A servo motor's encoder bay needs a rear cover that keeps out dust and water jets (IP65) at up to 100 °C, carries the rating label and ends within 115 mm of the motor's mounting face. In mm from that face (z) and the shaft axis (y up), it seats at z 80 on an 80 square body, which draft has narrowed to 78.4 there, over a 72.96 spigot that reaches z 84 with an O-ring at z 82; four M3 screws hold it at (35.5, 21.5) and quarter turns, four M3 heads stand 0.8 proud at (21.5, 35.5) and quarter turns, and a 5 mm hex key must pass each corner at (±31.8, ±31.8). The encoder inside reaches z 97.4, and on top, at y 40, z 93.5, x 17.5, a 15×22 cable cap needs M2.5 screws on 9×17, a 13×11.6 gasket bed 1.2 deep and an 8.5 wire hole at z 94; 20,000 a year.

The cover is a die-cast A380 cup, bored to 73 mm for the spigot, with a lead-in for the O-ring. It ends at z 101.5: the encoder's 97.4, some air, and a rear wall of 2.5 mm, or 2.1 mm under the label.

Corner grooves let the hex keys through. The cable cap stands off centre and extends to x 28.5, past the flat side's edge at about x 25, so its pad reaches over one groove as a ledge that stops at x 29. The key passes it by about 0.2 mm.

The two cap screws at x 9 need care. With the drill's point their holes end at y 34.3, but the cored wall lies at 34.7 to 34.9 there and water could follow the thread. An inner boss keeps them blind.

Notches clear the proud screw heads in front and sink the cover's own screws behind. The sides have 1° of draft, and the label lies in a recess of 56 x 36 mm, 0.4 mm deep.

The model, in CadQuery:

```python
"""Encoder cover."""

import math
import cadquery as cq

FLANGE = 80
SHIELD_END = 80
LENGTH = 101.5
GROOVE_DEPTH, GROOVE_R, EDGE_R = 14, 7.5, 2.5  # corner grooves, which pass the hex keys
STOCK = 0.5  # on cast faces that are machined
END_DRAFT = 1
CORE_DRAFT = 3
END_INSET = 0.7  # the cover carries on from the motor body's drafted sides
SCREW_NEAR, SCREW_FAR, NOTCH_R = 21.5, 35.5, 3.75  # body screws stand in a pinwheel
SHIELD_NOTCH_END = 82.5
COVER_SEAT = 94.5
COVER_EDGE_R, COVER_WALL = 1.2, 2.5
LABEL_W, LABEL_H, LABEL_DEPTH = 56, 36, 0.4  # recess for the label in the rear face
PAD_FROM, PAD_TO, PAD_UNDER = 6, 29, 33  # the cover's pad for the encoder cap, a ledge over the groove
REAR_SPIGOT_D = 73
REAR_SPIGOT_END = 84
O_LEAD_IN, O_LEAD_IN_L = 0.5, 1.1
CAP_ALONG, CAP_ACROSS, CAP_SEAT = 93.5, 17.5, 40
CAP_PITCH = (9, 17)
CAP_BED = (13, 11.6)  # gasket's bed
CAP_HOLE, CAP_HOLE_AT = 8.5, 0.5
BED_DEPTH = 1.2
BED_R = 2.5
PITCH = {2.5: 0.45}
CLEARANCE = {3: 3.4}
TAP_D, TAP_THREAD, TAP_DRILLED = 2.5, 4.3, 5.3  # depths of tapped holes


def lean(height, angle):
    return height * math.tan(math.radians(angle))


def pinwheel(x, y):
    return [(x, y), (-y, x), (-x, -y), (y, -x)]


SHIELD_SCREWS, COVER_SCREWS = pinwheel(SCREW_NEAR, SCREW_FAR), pinwheel(SCREW_FAR, SCREW_NEAR)
CAP_SCREWS = [
    (CAP_ALONG + i * CAP_PITCH[0] / 2, CAP_ACROSS + j * CAP_PITCH[1] / 2) for j in (-1, 1) for i in (-1, 1)
]


def round_piece(points):
    """A round piece, from the (radius, z) corners of half its section."""
    return cq.Workplane("XZ").polyline(points).close().revolve(360, (0, 0, 0), (0, 1, 0))


def rounded_rectangle(length, width, radius):
    return cq.Sketch().rect(length, width).vertices().fillet(radius).reset()


def drafted(sketch, start, end, angle, rounded=0):
    """The sketch drawn out from z = start to z = end, narrowing by the draft angle; the far end's edges may be rounded."""
    prism = cq.Workplane("XY", origin=(0, 0, start)).placeSketch(sketch).extrude(end - start, taper=angle)
    if rounded:
        prism = prism.faces(">Z" if end > start else "<Z").edges().fillet(rounded)
    return prism


def tapped_hole():
    """A blind tapped hole that runs down from z = 0, with the drill's point."""
    core = (TAP_D - PITCH[TAP_D]) / 2
    return round_piece([
        (0, 0), (TAP_D / 2, 0), (TAP_D / 2, -TAP_THREAD), (core, -TAP_THREAD), (core, -TAP_DRILLED),
        (0, -TAP_DRILLED - lean(core, 20)),
    ])


def body_outline(inset):
    """The square body with a groove down each corner."""
    side, wall = FLANGE / 2 - inset, FLANGE / 2 - GROOVE_DEPTH - inset
    inner = cq.selectors.BoxSelector((-wall - 1, -wall - 1, -1), (wall + 1, wall + 1, 1))
    return (
        cq.Sketch()
        .rect(2 * side, 2 * wall)
        .rect(2 * wall, 2 * side)
        .clean()
        .vertices("<X or >X or <Y or >Y")
        .fillet(EDGE_R - inset)
        .reset()
        .vertices(inner)
        .fillet(GROOVE_R + inset)
        .reset()
    )


def screw_notches(screw, floor, mouth):
    """Four notches for screw heads, each open toward its corner of the body."""
    size = 2 * GROOVE_DEPTH
    grow = lean(abs(mouth - floor), CORE_DRAFT)
    outline = rounded_rectangle(size + 2 * grow, size + 2 * grow, NOTCH_R + grow).moved(
        cq.Location(cq.Vector(screw[0] - NOTCH_R + size / 2, screw[1] - NOTCH_R + size / 2, 0))
    )
    notch = drafted(outline, mouth, floor, CORE_DRAFT, 0.5)
    notches = notch
    for angle in (90, 180, 270):
        notches = notches.union(notch.rotate((0, 0, 0), (0, 0, 1), angle))
    return notches


OUTSIDE_R = FLANGE * 0.7  # beyond the cover's corners
COVER_R, COVER_HOLE_DEPTH = REAR_SPIGOT_D / 2, 13
COVER_SEAT_BORE = [
    (COVER_R + O_LEAD_IN, SHIELD_END), (COVER_R, SHIELD_END + O_LEAD_IN_L), (COVER_R, REAR_SPIGOT_END + 0.5)
]


def cover_room():
    """The cored inside, with a boss that keeps the cap's screw holes blind"""
    front, floor = SHIELD_END - STOCK, LENGTH - COVER_WALL
    height = floor + 1 - (REAR_SPIGOT_END + 2)
    boss = cq.Solid.makeCone(
        3, 3 - lean(height, CORE_DRAFT), height,
        cq.Vector(CAP_SCREWS[0][1], COVER_R - 0.5, floor + 1), cq.Vector(0, 0, -1),
    )
    return (
        round_piece([(0, front), (COVER_R - 0.3, front), (COVER_R - 0.7, floor), (0, floor)])
        .faces(">Z")
        .edges()
        .fillet(1)
        .cut(cq.Workplane(obj=boss))
    )


def cover_casting():
    front = SHIELD_END - STOCK
    pad_top = CAP_SEAT + 0.3 + lean(LENGTH - front, END_DRAFT)
    pad = cq.Sketch().polygon([
        (PAD_FROM, PAD_UNDER), (PAD_TO, PAD_UNDER), (PAD_TO, pad_top), (PAD_FROM, pad_top), (PAD_FROM, PAD_UNDER)
    ])
    label = rounded_rectangle(LABEL_W, LABEL_H, 3)
    return (
        drafted(body_outline(END_INSET), front, LENGTH, END_DRAFT, COVER_EDGE_R)
        .union(drafted(pad, front, LENGTH, END_DRAFT))
        .cut(drafted(label, LENGTH, LENGTH - LABEL_DEPTH, 30))
        .cut(cover_room())
        .cut(screw_notches(SHIELD_SCREWS[0], SHIELD_NOTCH_END, front))
        .cut(screw_notches(COVER_SCREWS[0], COVER_SEAT, LENGTH))
    )


seat_bore = round_piece([
    (0, SHIELD_END - 1), (OUTSIDE_R, SHIELD_END - 1), (OUTSIDE_R, SHIELD_END), *COVER_SEAT_BORE,
    (0, COVER_SEAT_BORE[-1][1]),
])
screw_holes = cq.Workplane("XY").pushPoints(COVER_SCREWS).circle(CLEARANCE[3] / 2).extrude(LENGTH)

# the cap's seat, with x along the motor and y across it
cap_plane = cq.Plane(origin=(0, CAP_SEAT, 0), xDir=(0, 0, 1), normal=(0, 1, 0))
above_seat = cq.Workplane(cap_plane).box(3 * LENGTH, FLANGE, 2, centered=(True, True, False))
wire_hole = (
    cq.Workplane(cap_plane)
    .center(CAP_ALONG + CAP_HOLE_AT, CAP_ACROSS)
    .circle(CAP_HOLE / 2)
    .extrude(-COVER_HOLE_DEPTH)  # for the wires
)
tapped = tapped_hole().val()
cap_holes = cq.Workplane(cap_plane).pushPoints(CAP_SCREWS).eachpoint(lambda loc: tapped.moved(loc), True)
# the pocket in the pad that holds the cap's gasket, inside the cap's screws
gasket_bed = (
    cq.Workplane(cap_plane)
    .center(CAP_ALONG, CAP_ACROSS)
    .rect(*CAP_BED)
    .extrude(-BED_DEPTH)
    .edges("|Y")
    .fillet(BED_R)
)

result = (
    cover_casting()
    .cut(seat_bore)
    .cut(screw_holes)
    .cut(above_seat)
    .cut(wire_hole)
    .cut(cap_holes)
    .cut(gasket_bed)
)
```
